Upper half of the cage round a 32 g toy drone; 200,000 a year. It keeps hands and ceilings off four rotors and lets their air through. Datum: drone axis, z up from the floor, front −y; mm.

- Lower cage: eight tabs, radius 58.6–59.4, top z 26.8, 31.5° either side of each axis. On the diagonals, radius 57.2, Ø3.2 sockets with floors at z 22.4; 1.4 screws rise 4.15 above them.
- Rotors: diagonals, radius 34.65, sweep radius 18.1, top z 29.6.
- Emitters on the axes, z 23.8, backs at radius 55.6; they must not slide inward. Their leads run inward below z 24.5. Their housings, 6.7 wide, reach z 26.8 inside radius 60 and z 28.8 outside it.
- Pod under the crown: radius 12.2, top z 43.4; screw heads and a Ø6.3 lamp tube at (0,−7.5) reach z 44.6, the Ø3 lamp in it 45.6. Behind the centre a Ø5.2 emitter tube at (0,6.8), a receiver in its pocket (x ±3.7, y 8.5 to 17.1) and two Ø2.1 posts at (±3.6,15.8) stand up through the crown, as high as z 50.4.
- A cover lies on top: underside spherical, radius 129, highest at z 47.7, y 5. Ø1.4 pegs at (±9,−4.4), (±10.2,5.6). Half outline: (0,−5) (5.3,−2.4) arc (7.7,−9) (3.2,−16.3) arc (10.2,−13) (14.9,−6.5) arc (11.7,0.3) (16.7,6.6) (5.2,14.3) (9,7.3) (1.4,2.1) arc (0,2.5).
- 15 N down at the centre.

Every gram here has to be flown, and every bar stands in the airflow, so material goes only where load runs. Eight ribs, 1.8 mm square, carry a push on the crown out to the hoop. The bars between them are 1 × 0.8 mm.

Over each rotor a raised guard of open cells stands about 13 mm above the hub. Struts tie it to the ribs and the screw boss.

Polypropylene bends rather than cracks when it is caught. Injection moulding forms the lattice in one shot, with core and cavity meeting in each opening.

The hoop rests on the tabs, and a block at each rib's end reaches down outside its tab to keep the dome in place. Four 3 mm bosses drop into the sockets. A finger behind each emitter, 0.3 mm away, stops it from being pushed in. The crown follows the cover's underside, with 1.5 mm holes for the pegs, and is cored out where the cover hides it.

The model, in CadQuery:

```python
"""Dome."""

import math
import cadquery as cq

DRAFT = 0.7
LEAN = math.tan(math.radians(DRAFT))
PP_WALL = 0.7
ABS_WALL = 1
PILOT_D = 1.1
PILOT_DEPTH = 4.85
BOSS_D = 3
HOOP_R = 59.4
TAB_ANGLE = 31.5
RIM_SCREW_R = 57.2
RIM_BOSS_D = 4.8
RIM_SEAT_Z = 22.4
EYE_Z = 23.8
EMITTER_R = 56.8  # where the emitter's flange seats
LED_FLANGE_H = 1
SLEEVE_T = 0.2
KEEPER_R, KEEPER_W = EMITTER_R - LED_FLANGE_H - SLEEVE_T - 0.3, 1.2
RIM_R, RIM_W, RIM_T, RIM_Z, RIM_TOP = 59.8, 2.3, 0.8, 26.8, 29
RIB_SPHERE, RIB_W, RIB_H = (46.9, 121), 1.8, 1.8
WEB_SPHERE, WEB_W, WEB_H = (46.1, 115), 1, 0.8
GUARD_SPHERE, GUARD_W, GUARD_H = (46.5, 180), 1.3, 0.8
RIB = [(6.7, 12.8), (10.2, 35.8), (30.9, 49.6)]
BLOCK_R, BLOCK_W, BLOCK_Z, BLOCK_TOP, BLOCK_ROUND = 56.8, 2.8, 25.2, 30.4, 2.5
ARCS = (21.7, 29.5, 38.1, 48.3)
OUTER_BAR_ANGLE = 12
GUARD = [(10.8, 18.4), (12.9, 26), (19.3, 27.7), (21.6, 37.2), (29.9, 40.1)]
STRUTS = [(0, (7.5, 17.4)), (1, (9.1, 28.4)), (3, (17, 40.3)), (4, (29.7, 48.8))]  # guard corner, foot on the rib
STRUT_W, BOSS_HEAD_H = 1.1, 1
CREST_SPHERE, CREST_Y, CREST_T = (48.7, 130), 5, ABS_WALL
CREST_NOSE, CREST_BROW, CREST_CHEEK, CREST_HORN = (0, -5), (5.3, -2.4), (7.7, -9), (3.2, -16.3)
CREST_JAW, CREST_CORNER, CREST_WAIST, CREST_WING = (10.2, -13), (14.9, -6.5), (11.7, 0.3), (16.7, 6.6)
CREST_EAR, CREST_NOTCH, CREST_NAPE, CREST_BEAD = (5.2, 14.3), (9, 7.3), (1.4, 2.1), (0, 2.5)
CROWN_MARGIN, CROWN_UNDER = 0.55, (45.2, 115)
PEGS, PEG_D = [(-9, -4.4), (9, -4.4), (-10.2, 5.6), (10.2, 5.6)], 1.4
DECK_Z = 42.4
POST_TOP = 50.4


def height(sphere, r):
    top, radius = sphere
    return top - radius + math.sqrt(radius**2 - r**2)


def polar(r, degrees):
    return r * math.cos(math.radians(degrees)), r * math.sin(math.radians(degrees))


def turn(shape, degrees):
    return shape.rotate((0, 0, 0), (0, 0, 1), degrees)


def copies(shape, r=0, start=0):
    """Four copies round z, at this radius and from this angle on."""
    return cq.Workplane().polarArray(r, start, 360, 4).eachpoint(lambda place: shape.val().moved(place))


def turned(profile):
    """A profile of (r, z) revolved about z."""
    return cq.Workplane("XZ").polyline(profile).close().revolve(360, (0, 0, 0), (0, 1, 0))


def pilot(mouth, way):
    """A screw's pilot hole with its lead-in, from this height upward (1) or downward (-1)."""
    r, floor = PILOT_D / 2, mouth + way * PILOT_DEPTH
    return turned([(0, mouth), (r + 0.2, mouth), (r + 0.02, mouth + way * 0.2), (r - 0.02, floor), (0, floor)])


def block(x0, x1, y0, y1, z0, z1):
    """A box with these sides at z0, drafted toward z1."""
    long, wide, high = abs(x1 - x0), abs(y1 - y0), abs(z1 - z0)
    less = high * LEAN
    return (
        cq.Workplane()
        .wedge(long, high, wide, less, less, long - less, wide - less)
        .rotate((0, 0, 0), (1, 0, 0), math.copysign(90, z1 - z0))
        .translate(((x0 + x1) / 2, (y0 + y1) / 2, (z0 + z1) / 2))
    )


def plate(profile, width, rounds=()):
    """A side view of (x, z), this wide across y. rounds: (corner's number, radius)."""
    body = cq.Workplane("XZ").polyline(profile).close().extrude(width / 2, both=True)
    for k, radius in rounds:
        x, z = profile[k]
        body = body.edges(cq.selectors.NearestToPointSelector((x, 0, z))).fillet(radius)
    return body


def ball(sphere, less=0, y=0):
    top, radius = sphere
    return cq.Workplane().sphere(radius - less).rotate((0, 0, 0), (0, 1, 0), 90).translate((0, y, top - radius))


def raised(plan, over, under):
    """A plan view cut out of the layer between two balls."""
    return plan.intersect(over).cut(under)


def crest_outline(margin):
    def other(point):
        return -point[0], point[1]

    return (
        cq.Workplane()
        .moveTo(*CREST_NOSE)
        .lineTo(*CREST_BROW)
        .threePointArc(CREST_CHEEK, CREST_HORN)
        .threePointArc(CREST_JAW, CREST_CORNER)
        .threePointArc(CREST_WAIST, CREST_WING)
        .lineTo(*CREST_EAR)
        .lineTo(*CREST_NOTCH)
        .lineTo(*CREST_NAPE)
        .threePointArc(CREST_BEAD, other(CREST_NAPE))
        .lineTo(*other(CREST_NOTCH))
        .lineTo(*other(CREST_EAR))
        .lineTo(*other(CREST_WING))
        .threePointArc(other(CREST_WAIST), other(CREST_CORNER))
        .threePointArc(other(CREST_JAW), other(CREST_HORN))
        .threePointArc(other(CREST_CHEEK), other(CREST_BROW))
        .close()
        .offset2D(margin)
        .extrude(POST_TOP)
    )


def crown_pockets():
    """The crown is cored out under the crest, round the pegs' bosses and a middle bridge"""
    side = [(1.6, -3.6), (5.4, -1.7), (8.1, -5.2), (8.6, -9.4), (8, -13), (11.2, -11), (13.8, -6.7), (11.2, -2.6), (11.2, 3.2), (14.8, 6.8), (9.2, 10.8), (10.1, 7.2), (1.6, 1.5)]
    bosses = cq.Workplane().pushPoints(PEGS).circle(PEG_D / 2 + 0.05 + PP_WALL).extrude(POST_TOP)
    return cq.Workplane().polyline(side).close().extrude(POST_TOP).mirror("YZ", union=True).cut(bosses)


def swapped(points):
    """The same points across the diagonal, in reverse order."""
    return [(v, u) for u, v in reversed(points)]


def rib_plan():
    """The two ribs that flank the rotor at +x +y."""
    plan = cq.Sketch()
    for rib in (RIB, swapped(RIB)):
        for a, b in zip(rib, rib[1:]):
            angle = math.degrees(math.atan2(b[1] - a[1], b[0] - a[0]))
            plan = plan.push([((a[0] + b[0]) / 2, (a[1] + b[1]) / 2)]).rect(math.dist(a, b), RIB_W, angle)
        plan = plan.push([rib[1]]).circle(RIB_W / 2)
    return cq.Workplane().placeSketch(plan.reset().clean()).extrude(POST_TOP)


def bay_plan():
    """Between two ribs, on +y: four arcs, a middle bar and two outer bars."""
    plan = cq.Workplane()
    for r in ARCS:
        plan = plan.union(cq.Workplane().circle(r + WEB_W / 2).circle(r - WEB_W / 2).extrude(POST_TOP))
    bay = [*RIB, (RIB[-1][0], RIM_R), (-RIB[-1][0], RIM_R), *[(-u, v) for u, v in reversed(RIB)]]
    plan = plan.intersect(cq.Workplane().polyline(bay).close().extrude(POST_TOP))
    plan = plan.union(cq.Workplane().center(0, (ARCS[2] + ARCS[3]) / 2).rect(WEB_W, ARCS[3] - ARCS[2]).extrude(POST_TOP))
    end = RIM_R - RIM_W + 0.2
    bar = cq.Workplane().center((ARCS[3] + end) / 2, 0).rect(end - ARCS[3], WEB_W).extrude(POST_TOP)
    for way in (-1, 1):
        plan = plan.union(turn(bar, 90 + way * OUTER_BAR_ANGLE))
    return plan


def guard_plan():
    """Over the rotor at +x +y: a six-sided cell and two four-sided ones."""
    def cell(corners, grow):
        return cq.Workplane().polyline([*swapped(corners), *corners]).close().offset2D(grow, "intersection").extrude(POST_TOP)

    plan = cell(GUARD, GUARD_W / 2)
    for corners in (GUARD[:3], GUARD[2:4], GUARD[3:]):
        plan = plan.cut(cell(corners, -GUARD_W / 2))
    return plan


def strut(head, foot, foot_z):
    """A straight bar from the guard down to a rib or a boss."""
    run = math.dist(head, foot)
    top, lap, deep = height(GUARD_SPHERE, math.hypot(*head)) - 0.25, 0.2, 0.8
    side = [(-lap, top), (lap, top), (run + lap, foot_z), (run + lap, foot_z - deep), (run - lap, foot_z - deep), (-lap, top - deep)]
    angle = math.degrees(math.atan2(foot[1] - head[1], foot[0] - head[0]))
    return turn(plate(side, STRUT_W), angle).translate((head[0], head[1], 0))


def rib_block():
    """On +x: the block in which a rib ends. It stands on the hoop and reaches down outside the frame's tab."""
    outer = RIM_R + 0.8
    side = [(BLOCK_R + 0.04, BLOCK_Z), (outer + 0.05, BLOCK_Z), (outer + 0.05, BLOCK_TOP), (BLOCK_R - 0.05, height(RIB_SPHERE, BLOCK_R) + 0.25)]
    return (
        block(BLOCK_R - 1, outer, -BLOCK_W / 2, BLOCK_W / 2, RIM_TOP - RIM_T, BLOCK_TOP + 4)
        .intersect(plate(side, BLOCK_W + 1, [(2, BLOCK_ROUND)]))
        .union(block(HOOP_R + 0.2, outer, -BLOCK_W / 2, BLOCK_W / 2, RIM_TOP - RIM_T, BLOCK_Z))
    )


def emitter_keeper():
    """On +x: a finger from the hoop that comes down behind an emitter's flange, so that it can't be pushed in."""
    tip, under = EYE_Z + 1, RIM_Z + 0.3
    side = [(RIM_R - 0.4, RIM_TOP - 0.1), (KEEPER_R - 1.5, RIM_TOP - 0.1), (KEEPER_R - 1.5, RIM_TOP - 1.2), (KEEPER_R - 0.9, tip), (KEEPER_R - 0.3, tip),
            (KEEPER_R, tip + 0.4), (KEEPER_R + 0.03, under), (RIM_R - 0.4, under)]
    return plate(side, KEEPER_W)


def dome_quarter():
    """Two ribs with their blocks, and the guard between them on its struts."""
    middle = sum(GUARD[-1]) / 2 + 0.3
    struts = [strut(GUARD[corner][::way], foot[::way], height(RIB_SPHERE, math.hypot(*foot)) - 0.4) for corner, foot in STRUTS for way in (1, -1)]
    struts.append(strut((middle, middle), polar(RIM_SCREW_R - RIM_BOSS_D / 2 + 0.1, 45), RIM_TOP))
    quarter = raised(rib_plan(), ball(RIB_SPHERE), ball(RIB_SPHERE, RIB_H))
    quarter = quarter.union(raised(guard_plan(), ball(GUARD_SPHERE), ball(GUARD_SPHERE, GUARD_H)))
    for part in (*struts, turn(rib_block(), TAB_ANGLE), turn(rib_block(), 90 - TAB_ANGLE)):
        quarter = quarter.union(part)
    return quarter


def make_dome():
    # Upper hoop
    dome = (
        cq.Workplane("XZ")
        .moveTo(RIM_R - RIM_W, RIM_TOP - RIM_T)
        .lineTo(RIM_R - RIM_W, RIM_TOP)
        .lineTo(RIM_R - 0.7, RIM_TOP)
        .tangentArcPoint((RIM_R, RIM_TOP - 0.7), relative=False)
        .lineTo(RIM_R, RIM_Z)
        .lineTo(RIM_R - RIM_T, RIM_Z)
        .lineTo(RIM_R - RIM_T, RIM_TOP - RIM_T)
        .close()
        .revolve(360, (0, 0, 0), (0, 1, 0))
    )
    # Ribs, guards, bays and the posts of the outer bars
    dome = dome.union(copies(dome_quarter()))
    dome = dome.union(copies(raised(bay_plan(), ball(WEB_SPHERE), ball(WEB_SPHERE, WEB_H))))
    post = block(0, 1.5, -0.62, 0.62, RIM_TOP - RIM_T, height(WEB_SPHERE, BLOCK_R + 0.4))
    for way in (-1, 1):
        dome = dome.union(copies(post, BLOCK_R, way * OUTER_BAR_ANGLE))
    # Screw bosses
    boss = turned([(0, RIM_TOP + 0.1), (RIM_BOSS_D / 2, RIM_TOP + 0.1), (RIM_BOSS_D / 2, RIM_TOP - BOSS_HEAD_H), (BOSS_D / 2 + 0.07, RIM_TOP - BOSS_HEAD_H),
                   (BOSS_D / 2, RIM_SEAT_Z + 0.3), (BOSS_D / 2 - 0.3, RIM_SEAT_Z), (0, RIM_SEAT_Z)])
    dome = dome.union(copies(boss, RIM_SCREW_R, 45)).cut(copies(pilot(RIM_SEAT_Z, 1), RIM_SCREW_R, 45))
    dome = dome.union(copies(emitter_keeper()))
    # Crown, cored from above under the crest, with four holes for its pegs
    dome = dome.union(raised(crest_outline(CROWN_MARGIN), ball(CREST_SPHERE, CREST_T, CREST_Y), ball(CROWN_UNDER)))
    dome = dome.cut(raised(crown_pockets(), ball(CREST_SPHERE, 0, CREST_Y), ball(CROWN_UNDER, -0.8)))
    pegs = cq.Workplane(origin=(0, 0, DECK_Z + 3)).pushPoints(PEGS).circle(PEG_D / 2 + 0.05).extrude(4, both=True)
    return dome.cut(pegs)


result = make_dome()
```
